Copper coils must be insulated from the steel slots of a motor's stator, yet lose their heat through the same barrier. Design that barrier for one slot.
- Slot: 70 long, between two parallel-sided teeth set 15° apart and 9.5 wide. Measured along each tooth from the motor's axis, the floor is at 100 and the backs of the tooth tips at 86.6. Corners have 0.5 radius.
- Opening to the bore: 5 wide. A winding needle of 2.2 must still pass.
- On each end of a tooth sits a plastic saddle 9.5 wide, with sides straight for 2 mm and then rounded.
- 600 V bus, thermal class 155, about 70 W through each slot.
- 14,400 a year.

Heat decides the thickness. With aramid paper at 0.14 W/m K and about 3,000 mm² of slot wall, 70 W across 0.25 mm costs 70 × 0.00025 / (0.14 × 0.003) = 42 K. Half as thick again would cost another 20 K. At 0.25 the paper still stands far more than 600 V, and it bears class 155.

One strip is die-cut and folded hot in five places, so it follows the floor, both teeth and the backs of the tips without a seam. Its lips reach 0.6 past each tip's edge, which keeps wire off the steel corner and leaves 3.8 mm for the needle.

The strip is 74 long. The 2 mm cuffs at the ends stand against the straight sides of the saddles and stop where these start to round, so the wire turns over plastic and not over a paper edge.

The model, in build123d:

```python
"""Slot liner."""

import math
from build123d import *

SHEETS, SHEET_T = 140, 0.5
TEETH, TOOTH_W, SLOT_FLOOR, SLOT_FILLET = 24, 9.5, 100, 0.5
TIP_BACK = 86.6
PAPER_T = 0.25
CUFF = 2
LIP_L = 4.75
STACK_L = SHEETS * SHEET_T
TOOTH_PITCH = 360 / TEETH
LINER_L = STACK_L + 2 * CUFF


def beside_slot(along, across, side=1):
    """A point of the tooth on one side of the slot at angle 0: along that tooth from the axis, and across it toward the slot."""
    point = Vector(along, -across).rotate(Axis.Z, TOOTH_PITCH / 2)
    return point.X, side * point.Y


SLOT_CORNERS = [beside_slot(TIP_BACK, TOOTH_W / 2), beside_slot(SLOT_FLOOR, TOOTH_W / 2), (SLOT_FLOOR / math.cos(math.radians(TOOTH_PITCH / 2)), 0),
                beside_slot(SLOT_FLOOR, TOOTH_W / 2, -1), beside_slot(TIP_BACK, TOOTH_W / 2, -1)]


def liner_line():
    """The face of a slot liner that lies on the iron, from lip to lip."""
    lips = [beside_slot(TIP_BACK, TOOTH_W / 2 + LIP_L, side) for side in (1, -1)]
    return FilletPolyline(lips[0], *SLOT_CORNERS, lips[1], radius=SLOT_FILLET)


line = liner_line()
length = LINER_L

with BuildPart() as paper:
    with BuildSketch():
        with BuildLine():
            add(line)
            offset(amount=PAPER_T, side=Side.RIGHT)
        make_face()
    extrude(amount=length / 2, both=True)

result = paper.part
```
